A 1.6 mm brake wire has to be pinched to the tip of a bicycle caliper's arm and must not slip at 300 N. Measure from the axis of the M6 clamp bolt and the arm's flat clamp face. The wire lies in a groove 0.5 mm deep, 3.6 to 5.5 mm to one side of the axis. The arm's block ends at 5.5 mm, so the groove is open on that side. On the block's end face, beside the clamp, a nub starts 5.5 mm along the wire from the axis. The bolt has a 10 mm head, is tightened to 5 to 7 N m, and tends to drag round whatever lies under it. Mechanics will thread new wires many times, outdoors and in winter. Plan for 200,000 a year.

The piece must press on the wire, keep it from escaping sideways and not turn with the bolt. One stamping does all three: DC01 steel, 2 mm thick, in a progressive die, with zinc flake against salt.

The flat part lies under the bolt's head, which reaches 5 mm from the axis and so presses right over the wire. At 6 N m the bolt pulls about 6 / (0.2 × 0.006) = 5,000 N. If half of that reaches the wire, two faces at a friction of 0.15 hold 750 N, against 300 N.

A leg 4.5 mm long is bent down over the block's end, its inner face 5.6 mm from the axis. It closes the open side of the groove. It is 10.4 mm wide, so its edge meets the nub after 0.3 mm when the bolt is tightened.

The 6.2 mm hole lies close to the bend, which would pull it out of round, so it is opened out after bending. The far corners are cut back.

The part in CadQuery (millimetres):

```python
"""Anchor plate."""

import cadquery as cq

ARM_IN = -24.5
BLOCK_IN = -19
PLATE_T, PLATE_W, PLATE_IN, PLATE_OUT = 2, 10.4, BLOCK_IN - ARM_IN + 0.1, 5.2
PLATE_LEG, PLATE_BEND, PLATE_HOLE = 4.5, 1, 6.2
PLATE_END = [(PLATE_W / 2, 2.8 - PLATE_OUT), (2.4, -PLATE_OUT)]
PLATE_ROUND = 3


def both_sides(half):
    return half + [(-x, y) for x, y in reversed(half)]


# bent strip
plate = (
    cq.Workplane("YZ", origin=(-PLATE_W / 2, 0, 0))
    .moveTo(-PLATE_OUT, 0)
    .lineTo(PLATE_IN - PLATE_BEND, 0)
    .tangentArcPoint((PLATE_IN, -PLATE_BEND), relative=False)
    .lineTo(PLATE_IN, -PLATE_LEG)
    .lineTo(PLATE_IN + PLATE_T, -PLATE_LEG)
    .lineTo(PLATE_IN + PLATE_T, -PLATE_BEND)
    .tangentArcPoint((PLATE_IN - PLATE_BEND, PLATE_T), relative=False)
    .lineTo(-PLATE_OUT, PLATE_T)
    .close()
    .extrude(PLATE_W)
)

# outline from above, with the hole
outline = (
    cq.Workplane("XY", origin=(0, 0, -6))
    .polyline(both_sides(PLATE_END) + [(-PLATE_W / 2, 9), (PLATE_W / 2, 9)])
    .close()
    .moveTo(0, 0)
    .circle(PLATE_HOLE / 2)
    .extrude(12)
    .edges("|Z")
    .filter(lambda e: abs(e.Center().y - PLATE_END[0][1]) < 0.01)
    .fillet(PLATE_ROUND)
)

result = plate.intersect(outline)
```
